A transfer slide needs an end plate that closes its beam and carries the drive. Across (y) and up (z) are measured from the middle of the beam's sole.

- Beam: 108 mm wide, 27 mm high, M4 threads at y ±47.5, z 7. A plate 8 mm thick lies under it and ends flush.
- Motor, outside: 42 mm square, axis at z 11, 22 mm pilot, four M3 threads on a 31 mm square, 4.5 mm deep. Thrust 150 N.
- Cover strip: underside at z 31, screw holes at y ±44, 5 mm beyond the beam's end; the strip ends 10 mm beyond it.
- M8 x 1 switch at y 31, z 23, adjustable.
- M5 stop screw at y -31, z 22, adjustable.
- A 3 mm lead leaves the beam at y 47.5, z 18.
- 200 a year.

One flat plate can hold everything, milled from 6061-T6. It is 108 mm wide, to match the beam, and 10 mm thick, to end flush with the strip.

The motor sets the height. Its lower screws lie at z -4.5, below the beam, so the plate reaches down to z -10 and up to the strip at z 31. Those screws face the end of the plate under the beam. Their heads must therefore be sunk, and 6 mm counterbores 3.5 mm deep do that. The remaining 6.5 mm lets a 10 mm screw reach 3.5 mm into the motor.

A reamed 22 mm bore centres the motor. Switch and stop screw have threads through the full 10 mm, so both can be adjusted and locked. The lead passes a 6 mm hole with room for a grommet.

Two M4 screws hold the plate to the beam. The thrust acts 4 mm above them and tips the plate, at worst about the beam's lower edge. They then take 150 x 11 / 7 = 236 N, or about 118 N each, which an M4 bears easily. The strip's M3 threads are cut in the top edge.

The model, in CadQuery:

```python
"""Motor end. The motor bears on the face at x = 0, the beam on the one at x = 10; the beam's sole lies at z = 117."""

import cadquery as cq

PITCH = {2: 0.4, 2.5: 0.45, 3: 0.5, 4: 0.7, 5: 0.8, 6: 1, 8: 1.25, 10: 1.5, 16: 2}  # ISO metric coarse
CLEAR = {2: 2.4, 3: 3.4, 4: 4.5, 5: 5.5, 6: 6.6}  # ISO 273 medium
LEAD_IN = 0.3
SIDES = (1, -1)
DUCT_LEAD_D = 6
SOLE_Z = 109
SOLE_T = 8
BEAM_HALF = 54
BEAM_H = 27
BEAM_Z = SOLE_Z + SOLE_T
BEAM_PORT = (47.5, 7)
BEAM_DUCT = (6.6, 12, 18)
END_T = 10
STRIP_SCREW_Y = 44
SLIT = 4
END_Z = (BEAM_Z - 10, BEAM_Z + BEAM_H + SLIT)
SCREW_Z = BEAM_Z + 11
NEMA_17 = 31
HOME_AT = (31, BEAM_Z + 23)
END_STOP_AT = (-HOME_AT[0], HOME_AT[1] - 1)  # the stop screw


def grid(at, pitch):
    return [(at[0] + i * pitch[0] / 2, at[1] + j * pitch[1] / 2) for i in SIDES for j in SIDES]


END_SCREWS = [(s * BEAM_PORT[0], BEAM_Z + BEAM_PORT[1]) for s in SIDES]
DUCT_AT = (BEAM_PORT[0], BEAM_Z + BEAM_DUCT[2])
SLIDE_MOTOR_SCREWS = grid((0, SCREW_Z), (NEMA_17, NEMA_17))

end = (
    cq.Workplane("YZ")
    .center(0, sum(END_Z) / 2)
    .rect(2 * BEAM_HALF, END_Z[1] - END_Z[0])
    .extrude(END_T)
    .edges("|X")
    .fillet(3)
)

# Through holes, from the beam's side
end = (
    end.copyWorkplane(cq.Workplane("YZ", origin=(END_T, 0, 0)))
    .pushPoints(END_SCREWS)
    .hole(CLEAR[4])
    .pushPoints([DUCT_AT])
    .hole(DUCT_LEAD_D)
    .pushPoints([(0, SCREW_Z)])
    .cskHole(22, 22 + 2 * LEAD_IN, 90)
    .pushPoints(SLIDE_MOTOR_SCREWS)
    .cboreHole(CLEAR[3], 6, 3.5)
    .pushPoints([HOME_AT])
    .hole(8)
    .pushPoints([END_STOP_AT])
    .hole(5)
)

# M3 threads in the top, 6 deep, with the tap drill running on below
end = (
    end.copyWorkplane(cq.Workplane("XY", origin=(0, 0, END_Z[1])))
    .pushPoints([(END_T / 2, s * STRIP_SCREW_Y) for s in SIDES])
    .cboreHole(3 - PITCH[3], 3, 6, depth=6 + 2 * PITCH[3])
)

result = end
```
